The lower case of a tube furnace needs its front and both ends closed. Datum: tube axis at the middle of the case's length, x along it, y to the rear, z up.

- Welds to a floor tray, 597 x 367 mm, underside at z = -335, and to a back sheet 597 mm wide, outer face at y = 185.
- Top edge at z = -0.75, under the lid.
- Ends: a 116 mm fibre sleeve on the axis; M4 press nuts (hole 5.4) at y = ±57, z = -57; snap-in grips for a 92 x 32 opening in 1.5 mm sheet at z = -157.
- Front: a 3 mm control plate lies on it. Behind it a 92 mm square controller at x = -136, z = -225 has barbs that spread to 93 mm. A 22 mm lamp at (99, -211), 22 mm switches at (59, 99, 139; -260).
- Latch: M3 press nuts (hole 4.2) at x = ±6, z = -30.
- Lifted by the grips: 500 N.
- 40 a year.

Three sides have to meet a tray and a back sheet squarely, with openings that line up across the corners. One sheet folded to a U does this with two bends and leaves no seam at the front. I use 1.5 mm DC01, the thickness that the grips clip into. The laser cuts every opening while the sheet is flat. It's powder coated after welding.

The U is 600 mm wide and 370 mm deep outside, so tray and back fit between its faces. It is 334.25 mm high.

- The ends have half-rounds of 118 mm, 1 mm clear of the fibre sleeve.
- The controller's window is 96 mm square, not 92, because the barbs grip the control plate and need room to spread behind it.
- The holes for lamp and switches are 22.3 mm; their nuts clamp plate and wall together.

CAD program (FreeCAD, mm):

```python
"""Case wall."""

import FreeCAD as App
import Part
from FreeCAD import Vector


def pm(size, middle=0):
    return middle - size, middle + size


def grid(xs, ys):
    return [(x, y) for x in xs for y in ys]


def row(pitch, count, middle=0):
    return [middle + pitch * (k - (count - 1) / 2) for k in range(count)]


def about(middles, spots):
    return [(u + x, v + y) for u, v in middles for x, y in spots]


SHEET = 1.5
CLINCH_HOLE = {3: 4.2, 4: 5.4, 5: 6.4, 6: 8.75}
BUTTON_HOLE = 22.3
CASE_L = 600
CASE_W = 370
CASE_H = 335
SPLIT = 0.75
INNER_Y = CASE_W / 2 - SHEET
INSERT_D = 116
COLLAR_SCREWS = grid(pm(57), [-57])
GRIP_Z, GRIP_HOLE = -157, (92, 32)
CONTROL_Z = -227
CONTROLLER_AT = (-136, 2)
CONTROLLER_HOLE = 92
POWER_LAMP_AT = (99, 16)
START_AT, STOP_AT, MAIN_SWITCH_AT = grid(row(40, 3, 99), [-33])
BUTTONS = [POWER_LAMP_AT, START_AT, STOP_AT, MAIN_SWITCH_AT]
KEEPER_SCREWS = grid(pm(6), [-30])
MIDDLE = [(0, 0)]


def along(axis, u, v, w):
    """Vector with w along the axis (X or Y), u along the other one and v along Z."""
    return Vector(w, u, v) if axis == "X" else Vector(u, w, v)


def holes(d, start, end, spots=MIDDLE, axis="X"):
    return [
        Part.makeCylinder(d / 2, end - start, along(axis, u, v, start), along(axis, 0, 0, 1))
        for u, v in spots
    ]


def windows(width, height, start, end, spots=MIDDLE, axis="X"):
    size = along(axis, width, height, end - start)
    return [
        Part.makeBox(size.x, size.y, size.z, along(axis, u - width / 2, v - height / 2, start))
        for u, v in spots
    ]


def block(inset, radius, low, high):
    """Block set in from the front and ends of the case, with its two front corners rounded."""
    x, y = CASE_L / 2 - inset, CASE_W / 2 - inset
    box = Part.makeBox(2 * x, CASE_W, high - low, Vector(-x, -y, low))
    corners = [
        e for e in box.Edges
        if abs(e.CenterOfMass.y + y) < 0.01 and abs(abs(e.CenterOfMass.x) - x) < 0.01
    ]
    return box.makeFillet(radius, corners)


def case_wall(height):
    """Front and ends of case or lid in one sheet, from the split to the given height, with a half-round and two nut holes in each end."""
    x, side = CASE_L / 2, 1 if height > 0 else -1
    low, high = sorted((side * SPLIT, height))
    sheet = block(0, 2 * SHEET, low, high).cut(block(SHEET, SHEET, low, high))
    seats = holes(INSERT_D + 2, -x, x, axis="X")
    seats += holes(CLINCH_HOLE[4], -x, x, [(u, -side * v) for u, v in COLLAR_SCREWS], "X")
    return sheet.cut(seats)


def control_cutouts(square, start, end, z, axis):
    cutouts = windows(square, square, start, end, about([(0, z)], [CONTROLLER_AT]), axis)  # 1/4 DIN
    return cutouts + holes(BUTTON_HOLE, start, end, about([(0, z)], BUTTONS), axis)


wall = case_wall(-CASE_H)
wall = wall.cut(windows(*GRIP_HOLE, *pm(CASE_L / 2), [(0, GRIP_Z)], "X"))
wall = wall.cut(control_cutouts(CONTROLLER_HOLE + 4, -CASE_W / 2, -INNER_Y, CONTROL_Z, "Y"))
wall = wall.cut(holes(CLINCH_HOLE[3], -CASE_W / 2, -INNER_Y, KEEPER_SCREWS, "Y"))

result = wall.removeSplitter()
Part.show(result)
```
